Behind the wearer's back, a walking robot carries its battery and controller in a housing, two a year, on a flat plate area 320 mm wide and 89 mm high. From the housing's centre, the plate has four M4 threads at 100 mm to each side and 18 mm up and down, and ends of M6 screws can lie at -115, 75, 94 and 113 mm across (plus is to the wearer's right), at heights of -27 and 11 mm. It holds a 130 x 67 x 35.3 mm battery on hook-and-loop pads 3 mm thick with a pull ribbon, and a 96 x 69 mm board with four M3 screws, under a lid with two M3 screws; 3.6 mm leads with plugs already on, each in a split strain-relief grommet for a 7 mm hole, leave to both sides and the top, where a hand pendant, 100 x 34 mm in plan, is parked.

Posts, ribs, slits and a cradle in one piece would need a costly mould, which two a year can't repay. Sintered PA12 gives them all without a tool, with 2.5 mm walls.

The box is 250 x 78 mm and 44.5 mm deep. The battery sits 8.5 mm above the back, because two of the fixing screws lie under it and their heads and washers reach 5.5 mm. Ribs keep it in place sideways, and a flat pad beneath its upper edge takes the glued end of the ribbon. The board stands on four 8 mm posts with brass inserts, clear of the other two heads.

Each lead leaves through a 7 mm hole with a 4.2 mm slit up to the rim. A 3.6 mm lead can thus be laid in with its plug on, and its grommet, too wide for the slit, then holds it. Shallow reliefs in the back clear the ends of the M6 screws, so the box lies flat. On top, a cradle with 0.4 mm of play holds the pendant between 10 mm sides and lower ends.

The part in build123d (millimetres):

```python
"""Controller box. Each outlet is slit to the rim, so that its lead is laid in with the plugs on. The pendant's cradle is on top.

Drawn lying on its back, from the middle of the back face: X to the wearer's right, Y up as worn, Z away from the plate.
The names UP and DOWN below mean along Z, and BACKWARD along X.
BASE_HOLES, the plate's M6 holes, are measured from a point 20 to the left of the box's centre and 8 below it.
"""

from build123d import *

CLEAR = {2.5: 2.9, 3: 3.4, 4: 4.5, 5: 5.5, 6: 6.6}
ROOT_HOLES = (114, 152)
ROOT_STEP = 19
BOX_L, BOX_H, BOX_D, BOX_WALL, BOX_R, BOX_AT = 250, 78, 44.5, 2.5, 5, (20, 8)
BOX_FLOOR = 8.5
BOX_BOSS = 118
BOX_HOLES = (200, 36)
TIP_RELIEF = (8, 1.2)  # over the ends of the M6 screws
OUTLET_D, OUTLET_SLIT, OUTLET_Y, OUTLET_Z, PENDANT_OUTLET = 7, 4.2, 29, 37, 91
BATTERY, BATTERY_AT, BATTERY_PLAY, BATTERY_PAD, PAD_PITCH = (130, 67, 35.3), (-46.5, -2.5), 0.5, (25, 30, 3), 60
RIBBON_W = 20
RIBBON_T = 0.3
RIBBON_LAP = 20
BOARD_AT = 72
BOARD_Z = 8
BOARD_HOLES = [(-43.5, 30), (-43.5, -30), (32, -30), (32, 30)]
PENDANT, PENDANT_AT, CRADLE = (100, 30, 34), (15, 22), (2, 0.4, 10, 4)  # its cradle: wall, play, height of sides and ends
UP = (0, 0, 1)
DOWN = (0, 0, -1)
BACKWARD = (1, 0, 0)
ON_BASE = (Align.CENTER, Align.CENTER, Align.MIN)


def at(points, z):
    return [(x, y, z) for x, y in points]


def span(x0, x1, y0, y1, r=0, mode=Mode.ADD):
    with Locations(((x0 + x1) / 2, (y0 + y1) / 2)):
        if r:
            RectangleRounded(abs(x1 - x0), abs(y1 - y0), r, mode=mode)
        else:
            Rectangle(abs(x1 - x0), abs(y1 - y0), mode=mode)


def disc(d, z0, z1, points=((0, 0),), mode=Mode.ADD):
    with Locations(*at(points, min(z0, z1))):
        Cylinder(d / 2, abs(z1 - z0), align=ON_BASE, mode=mode)


def hole(points, way, d, depth):
    with Locations(*[Plane(p, z_dir=way) for p in points]):
        Cylinder(d / 2, depth, align=ON_BASE, mode=Mode.SUBTRACT)


BASE_HOLES = [(s * (y - k * ROOT_STEP), z) for s in (-1, 1) for y in ROOT_HOLES for k in (0, 1) for z in (-ROOT_STEP, ROOT_STEP)]
BOX_SCREWS = [(i * BOX_HOLES[0] / 2, j * BOX_HOLES[1] / 2) for i in (-1, 1) for j in (-1, 1)]
BATTERY_PADS = [(BATTERY_AT[0] + s * PAD_PITCH / 2, BATTERY_AT[1]) for s in (-1, 1)]
LID_SCREWS = [(s * BOX_BOSS, 0) for s in (-1, 1)]
BOARD_POSTS = [(BOARD_AT + x, y) for x, y in BOARD_HOLES]
OUTLETS = [*[Plane((s * (BOX_L / 2 - BOX_WALL), OUTLET_Y, OUTLET_Z), x_dir=UP, z_dir=(s, 0, 0)) for s in (-1, 1)],
           Plane((PENDANT_OUTLET, BOX_H / 2 - BOX_WALL, OUTLET_Z), x_dir=UP, z_dir=(0, 1, 0))]  # left leg, right leg, pendant
CRADLE_FLOOR = Plane((PENDANT_AT[0], BOX_H / 2, PENDANT_AT[1]), x_dir=BACKWARD, z_dir=(0, 1, 0))

(bx, by), (length, height, _) = BATTERY_AT, BATTERY
wall, play, sides, ends = CRADLE
with BuildPart() as box:
    with BuildSketch():
        RectangleRounded(BOX_L, BOX_H, BOX_R)
    extrude(amount=BOX_D)
    with BuildSketch(Plane.XY.offset(BOX_WALL)):
        RectangleRounded(BOX_L - 2 * BOX_WALL, BOX_H - 2 * BOX_WALL, BOX_R - BOX_WALL)
        span(-BOX_L, bx - length / 2 - BATTERY_PLAY, -4, 4, 2, mode=Mode.SUBTRACT)
        span(BOX_BOSS - 4, BOX_L, -4, 4, 2, mode=Mode.SUBTRACT)
    extrude(amount=BOX_D, mode=Mode.SUBTRACT)
    with BuildSketch(), Locations(*BATTERY_PADS):
        Rectangle(BATTERY_PAD[0] + 2, BATTERY_PAD[1] + 2)
    extrude(amount=BOX_FLOOR - BATTERY_PAD[2])
    with BuildSketch():
        span(bx - length / 3, bx + length / 3, by + height / 2 + BATTERY_PLAY, BOX_H / 2 - 1)
        span(bx + length / 2 + BATTERY_PLAY, bx + length / 2 + BATTERY_PLAY + 1.4, -20, 20)
    extrude(amount=BOX_FLOOR + 6)
    with BuildSketch():
        span(bx - RIBBON_W / 2 - 1, bx + RIBBON_W / 2 + 1, by + height / 2 - RIBBON_LAP, BOX_H / 2 - 1)
    extrude(amount=BOX_FLOOR - RIBBON_T)
    disc(8, 0, BOARD_Z, BOARD_POSTS)
    hole(at(BOARD_POSTS, BOARD_Z), DOWN, 4, 6)
    hole(at(LID_SCREWS, BOX_D), DOWN, 4, 7)
    hole(at(BOX_SCREWS, 0), UP, CLEAR[4], BOX_WALL)
    hole([(x - BOX_AT[0], y - BOX_AT[1], 0) for x, y in BASE_HOLES if abs(x - BOX_AT[0]) < BOX_L / 2 - BOX_R], UP, *TIP_RELIEF)
    with BuildSketch(*OUTLETS):
        Circle(OUTLET_D / 2)
        span(0, BOX_D - OUTLET_Z, -OUTLET_SLIT / 2, OUTLET_SLIT / 2)
    extrude(amount=BOX_WALL, mode=Mode.SUBTRACT)
    with BuildSketch(CRADLE_FLOOR):
        RectangleRounded(PENDANT[0] + 2 * (play + wall), PENDANT[2] + 2 * (play + wall), wall)
        Rectangle(PENDANT[0] + 2 * play, PENDANT[2] + 2 * play, mode=Mode.SUBTRACT)
    extrude(amount=sides)
    with BuildSketch(CRADLE_FLOOR.offset(ends)):
        Rectangle(PENDANT[0] + 4 * wall, PENDANT[2] + 2 * play)
    extrude(amount=sides, mode=Mode.SUBTRACT)

result = box.part
```
